We need the plate that ties a mower's frame, track beam and drive together, one each side, 600 a year. Lengths run from the frame's front, heights from the ground.

On its inner side:
- a rail, 254 to 354 high, ending at 900. Pivot heads of 28 diameter stand proud of it at 240 and 640, 304 high.
- the end of a rear tube, 1,065 to 1,165 long and 235 to 265 high.
- the drive unit: axis at 965, 293 high, pilot 80, four M8 threads on a 100 circle at 45 degrees.

On its outer side: a track beam, 28 to 1,095 long and 80 to 190 high, with three gussets at 560, 810 and 880 that rise 72 above it. On the beam's inner face the heads of axle nuts, 36 across flats, stand 4 proud: at 325, 550 and 775, 110 high, and at 1,048, 125 high, where the axle slides up to 18 to the rear. The track's edge runs 15 outside the rail's face.

Loads: up to 1.8 kN sideways at the ground, when the machine crosses a steep bank; track pull 2.0 kN, 85 outside the rail's face; drive torque 170 N m. One shape for both sides, please.

All the neighbours lie on two parallel planes, so a flat plate does the job, laser-cut from 5 mm S235 and welded round its edges. With nothing handed in it, the same plate serves left and right.

Crossing a bank bends it most, at the rail's foot: 1,800 N × 254 on the 772 held by rail and rear tube, 772 × 5² / 6 = 3,217 mm³, gives 142 MPa, before counting the gussets. The track keeps 10 of clearance.

Along the front the plate laps the rail by only 10, up to 264, which leaves the pivot heads free. Its bottom edge, at 145, stays 14 above the three front axle nuts; the rear one reaches 146, but behind 965 the edge climbs and clears it by 27. From 770 it climbs to 352 to surround the drive and catch the rail's last 40 at nearly full depth. At the rear it reaches 8 past the tube, 10 above and 12 below, as a ledge for the weld.

The 80.4 bore takes the drive's pilot, which carries the track pull. Four 9 mm holes take the torque: 170 / (4 × 0.05) = 850 N a bolt, 21 MPa on the hole.

The model, in FreeCAD:

```python
"""Side plate, drawn lying flat: x runs rearward from the frame's front, y is the height above the ground."""

import math
import FreeCAD as App
import Part
from FreeCAD import Vector

TUBE_W = 30
TUBE_H = 100
FRAME_TOP = 354
RAIL_END = 900
REAR_TUBE_Y, REAR_TUBE_TOP = 1115, 265
PLATE_T, PLATE_FRONT = 5, 228
PLATE_BOTTOM, PLATE_LAP = 145, 10
DRIVE = (965, 293)
PILOT_D = 80
GEARBOX_PCD = 100
CLEAR = {3: 3.4, 4: 4.5, 5: 5.5, 6: 6.6, 8: 9, 10: 11, 12: 13.5}


def outline(*corners):
    """A face through corners (u, v, r); r rounds the corner."""
    points, runs = [Vector(u, v, 0) for u, v, r in corners], []
    for k, p in enumerate(points):
        size = corners[k][2]
        a, b = (points[k - 1] - p).normalize(), (points[(k + 1) % len(points)] - p).normalize()
        half = a.getAngle(b) / 2
        back = size / math.tan(half)
        runs.append((p + a * back, p + (a + b).normalize() * (size / math.sin(half) - size), p + b * back))
    edges = []
    for (start, middle, end), following in zip(runs, runs[1:] + runs[:1]):
        edges.append(Part.Arc(start, middle, end).toShape())
        edges.append(Part.LineSegment(end, following[0]).toShape())
    return Part.Face(Part.Wire(edges))


def holes(d, points, depth=20):
    """Cylinders for drilling holes that are centred on points."""
    return [Part.makeCylinder(d / 2, depth, Vector(x, y, z - depth / 2)) for x, y, z in points]


def ring_of(pcd, count, start=45):
    return [(pcd / 2 * math.cos(a), pcd / 2 * math.sin(a)) for k in range(count) for a in [math.radians(start + 360 * k / count)]]


lap, top, rear = FRAME_TOP - TUBE_H + PLATE_LAP, FRAME_TOP - 2, REAR_TUBE_Y + TUBE_H / 2 + 8
plate = outline((PLATE_FRONT, PLATE_BOTTOM, 10), (DRIVE[0], PLATE_BOTTOM, 30), (rear, REAR_TUBE_TOP - TUBE_W - 12, 10), (rear, REAR_TUBE_TOP + 10, 10),
                (DRIVE[0] + 55, top, 30), (RAIL_END - 40, top, 10), (RAIL_END - 130, lap, 20), (PLATE_FRONT, lap, 3)).extrude(Vector(0, 0, PLATE_T))
plate = plate.cut(holes(PILOT_D + 0.4, [(*DRIVE, 0)])
                  + holes(CLEAR[8], [(DRIVE[0] + u, DRIVE[1] + v, 0) for u, v in ring_of(GEARBOX_PCD, 4)]))

result = plate
Part.show(result)
```
